Body of a hydraulic knee damper, oil at up to 150 bar. Datum: lower pin; z up the rod, x rearward, y across.
- Pivots on two flanged bushes along y at z 0: 10 mm outside, 4.5 mm deep, flanges at y ±16.
- Piston 24 mm, 9 mm thick, top at z 77.5, stroke 34.7 mm down. Under it a 21.6 mm coil spring, 61.5 mm long when fitted.
- Rod guide 26 mm, z 79 to 89; above it an M28 × 1 nut, 7 mm.
- Accumulator piston 22 mm with 14 mm of travel; M24 × 1 cap.
- Two 8 mm rotary valve spools, side by side, driven from above by 12 mm motors.
- The motors stand on a plate, held at z 39 by two M2 screws; two M2.5 screws at z 86 hold their hood.
- Ball checks (4.5 mm) for both directions; relief insert 6.5 × 18 mm.
- Motor leads pass down one flank.
- Room: a channel 34.2 mm wide. At full bend the knee head comes down to z 97.2.
- 1,000 a year.

Pipes would leak and don't fit a 34.2 mm channel, so one block of 7075-T6 holds every bore and passage. It is milled, then the sliding bores are honed, hard anodised and lapped.

The block is 32 mm wide, 1.1 mm clear each side, and ends at z 96. Accumulator and valves stand behind the main bore. The accumulator opens downward, directly under the valves and checks, so short drillings join them.

The main bore's thinnest outer wall under pressure is 2.3 mm, beside the pocket for the leads: 15 MPa × 12 / 2.3 = 78 MPa.

A 22 mm recess seats the spring away from the honed wall. It leaves 2 mm of floor over the pivot bore's crown. The bushes start at y 11.5, outside the recess's 11 mm radius, so they keep their full seats.

Every bore that takes an O-ring begins with a 30° cone. Above the working range of the piston's O-ring the bore widens to 24.8 mm, so the ring passes the cross passage without touching the edge. A plain drill point would end the widening in a shoulder 59° to the axis, and the ring, about 24.6 mm across, could be cut on the sharp edge of the 24 mm bore. So the widening ends in a 30° cone, from 24.8 mm at z 74.7 to 24 mm at z 74; the ring's groove stays below it, at z 73.2 and less.

The part in CadQuery (millimetres):

```python
"""Cylinder."""

import math
import cadquery as cq

BORE = 24
BODY_R = 16
BODY_FOOT, BORE_END, BODY_TOP = -7, 12, 96
RECESS_D = 22
RECESS_Z = 7
WAIST_Z, DECK_Z, TOWER_Z, TOWER_X, BODY_BACK = 24, 39, 86, 26, 43.5
BODY_CORNER = [(37.5, BODY_R), (BODY_BACK, 11.5)]
TOE_CUT = 11  # the front lower corner is cut off at 45 degrees
FLANK_Y, FLANK_R, FLANK_POCKET = 12.5, 3.2, [(7, 32), (27, 32), (27, 95), (19, 95), (19, 72), (7, 72)]  # the motors' leads loop in it
SEAL_LEAD_IN, SEAL_SLOPE = 0.5, 30
GUIDE_D = 26
GUIDE_Z = 79
NUT_D = 28
NUT_L = 7
BUSH_D = 10
PORT_Z, PORT_D, PORT_PLUG_D, PORT_PLUG_L = 31, 4.3, 5, 5.5
VALVE_X, VALVE_Y, SPOOL_D, VALVE_FLOOR = 32.5, 7, 8, 25.5
GALLERY_X = 20.5
GALLERY_Y = 6.5
GALLERY_D = 6
CHECK_Z = 27
CHECK_D = 3.8
CHECK_L = 3.5
PLUG_D = 8
PLUG_L = 6
PLUG_NECK = (6.7, 1.5)
PLUG_SEAT = 8.3
LIMITER_D = 6.5
LIMITER_Z = 55
RETURN_X, RETURN_Y = 31.8, 6.3
CROSSOVER_AT, CROSSOVER_D, CROSSOVER_Z, CROSSOVER_W = (9.3, 3), 20, 75, 3  # joins the rod side to both galleries
RELIEF_D, RELIEF_Z = BORE + 0.8, CROSSOVER_Z - 0.3  # the piston's O-ring goes in clear of the crossover's edge, then down a cone into the bore
STORE_X, STORE_D, STORE_TOP, STORE_BOSS_R = 25.5, 22, 23, 14  # accumulator
STORE_CAP_D = 24
STORE_CAP_L = 5
PLATE_SCREW_X = 4.4
HOOD_SCREW = (15.5, 13.2)
THREAD_RUN_OUT = 1.6  # pitches of core hole under a blind thread
PITCH = {1.6: 0.35, 2: 0.4, 2.5: 0.45, 3: 0.5, 4: 0.7, 5: 0.8, 6: 1, 8: 1.25, 10: 1.5}


def turned(at, way, points):
    """A turned piece from its half section of (radius, height), standing at a point and rising that way."""
    piece = cq.Workplane("XZ").polyline(points).close().revolve(360, (0, 0, 0), (0, 1, 0))
    return cq.Workplane(obj=piece.val().moved(cq.Location(cq.Plane(at, normal=way))))


def drilled(at, way, d, depth, point=118):
    """The room that a drill leaves: full size to depth, then its point."""
    tip = 0 if point == 180 else d / 2 / math.tan(math.radians(point / 2))
    return turned(at, way, [(0, 0), (d / 2, 0), (d / 2, depth), (0, depth + tip)])


def tapped(at, way, d, depth, pitch=None, point=118):
    """A blind thread of that depth, with its core hole under it."""
    pitch = pitch or PITCH[d]
    return drilled(at, way, d - pitch, depth + THREAD_RUN_OUT * pitch, point).union(drilled(at, way, d, depth, 180))


def funnel(at, way, d, size, slope=45):
    """The lead-in of a bore: size a side at its mouth, sloping so many degrees to its axis."""
    depth = size / math.tan(math.radians(slope))
    return turned(at, way, [(0, 0), (d / 2 + size, 0), (d / 2, depth), (0, depth)])


HANDS = (1, -1)  # the flexion side, +y, and the extension side
PORT_END = {1: 7.5, -1: GALLERY_X}  # the flexion port goes on into the bore
NUT_THREAD, STORE_THREAD, GALLERY_THREAD, SMALL_THREAD = NUT_L + 1.5, STORE_CAP_L + 1.5, PLUG_L + 1.5, 5.5  # depths
NUT_SEAT, STORE_SEAT = NUT_THREAD + THREAD_RUN_OUT, STORE_THREAD + THREAD_RUN_OUT  # where their core holes end
PLUG_LEAD_IN = 0.25
PLATE_SCREWS = [(VALVE_X + k * PLATE_SCREW_X, 0) for k in (1, -1)]
TOE = [(-BODY_R, BODY_FOOT), (TOE_CUT - BODY_R, BODY_FOOT), (-BODY_R, BODY_FOOT + TOE_CUT)]


def body_block(z0, z1, corners):
    """The cylinder between two heights, round in front, with these corners (and their mirror images) behind."""
    points = [(0, BODY_R), *corners, *((x, -y) for x, y in reversed(corners)), (0, -BODY_R)]
    return (
        cq.Workplane("XY", origin=(0, 0, z0))
        .polyline(points)
        .threePointArc((-BODY_R, 0), (0, BODY_R))
        .close()
        .extrude(z1 - z0)
    )


def body_foot():
    """The foot, drawn in to the accumulator's round boss."""
    lean = math.asin((BODY_R - STORE_BOSS_R) / (STORE_X - 8))
    x, y = STORE_X + STORE_BOSS_R * math.sin(lean), STORE_BOSS_R * math.cos(lean)
    knee = x - (BODY_R - y) / math.tan(lean)
    return (
        cq.Workplane("XY", origin=(0, 0, BODY_FOOT))
        .moveTo(0, BODY_R)
        .lineTo(knee, BODY_R)
        .lineTo(x, y)
        .threePointArc((STORE_X + STORE_BOSS_R, 0), (x, -y))
        .lineTo(knee, -BODY_R)
        .lineTo(0, -BODY_R)
        .threePointArc((-BODY_R, 0), (0, BODY_R))
        .close()
        .extrude(WAIST_Z - BODY_FOOT)
    )


def make_cylinder():
    up, down, forward = (0, 0, 1), (0, 0, -1), (-1, 0, 0)
    body = (
        body_foot()
        .union(body_block(WAIST_Z, DECK_Z, BODY_CORNER))
        .union(body_block(DECK_Z, TOWER_Z, [(TOWER_X, BODY_R)]))
        .union(cq.Workplane("XY", origin=(0, 0, TOWER_Z)).circle(BODY_R).extrude(BODY_TOP - TOWER_Z))
    )
    toe = cq.Workplane("XZ").polyline(TOE).close().extrude(BODY_R, both=True)
    flank = (
        cq.Workplane("XZ", origin=(0, FLANK_Y, 0))
        .polyline(FLANK_POCKET)
        .close()
        .extrude(-BODY_R)
        .edges("|Y")
        .fillet(FLANK_R)
    )
    body = body.cut(toe).cut(flank)

    # main bore with the seats of spring, guide and nut; accumulator; eye
    top, foot = (0, 0, BODY_TOP), (STORE_X, 0, BODY_FOOT)
    body = (
        body.cut(drilled(top, down, BORE, BODY_TOP - BORE_END, 180))
        .cut(drilled(top, down, GUIDE_D, BODY_TOP - GUIDE_Z, 180))
        .cut(tapped(top, down, NUT_D, NUT_THREAD, 1, 180))
        .cut(drilled(top, down, RECESS_D, BODY_TOP - RECESS_Z, 180))
        .cut(drilled(top, down, RELIEF_D, BODY_TOP - RELIEF_Z, 2 * SEAL_SLOPE))
        .cut(funnel((0, 0, BODY_TOP - NUT_SEAT), down, GUIDE_D, SEAL_LEAD_IN, SEAL_SLOPE))
        .cut(drilled(foot, up, STORE_D, STORE_TOP - BODY_FOOT, 180))
        .cut(tapped(foot, up, STORE_CAP_D, STORE_THREAD, 1, 180))
        .cut(funnel((STORE_X, 0, BODY_FOOT + STORE_SEAT), up, STORE_D, SEAL_LEAD_IN, SEAL_SLOPE))
        .cut(drilled((0, 20, 0), (0, -1, 0), BUSH_D, 40))
    )
    for hand in HANDS:
        valve = (VALVE_X, hand * VALVE_Y, DECK_Z)
        gallery = (GALLERY_X, hand * GALLERY_Y, TOWER_Z)
        port = (BODY_BACK, hand * VALVE_Y, PORT_Z)
        body = body.cut(drilled(valve, down, SPOOL_D, DECK_Z - VALVE_FLOOR, 180))
        body = body.cut(funnel(valve, down, SPOOL_D, SEAL_LEAD_IN, SEAL_SLOPE))
        # gallery, from its plug's seat down to the check ball's
        body = (
            body.cut(drilled(gallery, down, GALLERY_D, TOWER_Z - CHECK_Z))
            .cut(tapped(gallery, down, PLUG_D, GALLERY_THREAD, 1))
            .cut(drilled(gallery, down, PLUG_SEAT, PLUG_NECK[1], 180))
            .cut(funnel(gallery, down, PLUG_SEAT, PLUG_LEAD_IN, SEAL_SLOPE))
        )
        crossover = (CROSSOVER_AT[0], hand * CROSSOVER_AT[1], CROSSOVER_Z)
        body = body.cut(drilled(crossover, up, CROSSOVER_D, CROSSOVER_W, 180))
        body = body.cut(drilled(port, forward, PORT_D, BODY_BACK - PORT_END[hand]))
        body = body.cut(drilled(port, forward, PORT_PLUG_D, PORT_PLUG_L))
        for x, y in ((GALLERY_X, GALLERY_Y), (RETURN_X, RETURN_Y)):  # from and to the accumulator
            body = body.cut(drilled((x, hand * y, STORE_TOP), up, CHECK_D, CHECK_L))
        body = body.cut(tapped((HOOD_SCREW[0], hand * HOOD_SCREW[1], TOWER_Z), down, 2.5, SMALL_THREAD))
    body = body.cut(drilled((GALLERY_X, GALLERY_Y, TOWER_Z), down, LIMITER_D, TOWER_Z - LIMITER_Z, 180))
    for x, y in PLATE_SCREWS:
        body = body.cut(tapped((x, y, DECK_Z), down, 2, SMALL_THREAD))
    return body


result = make_cylinder()
```
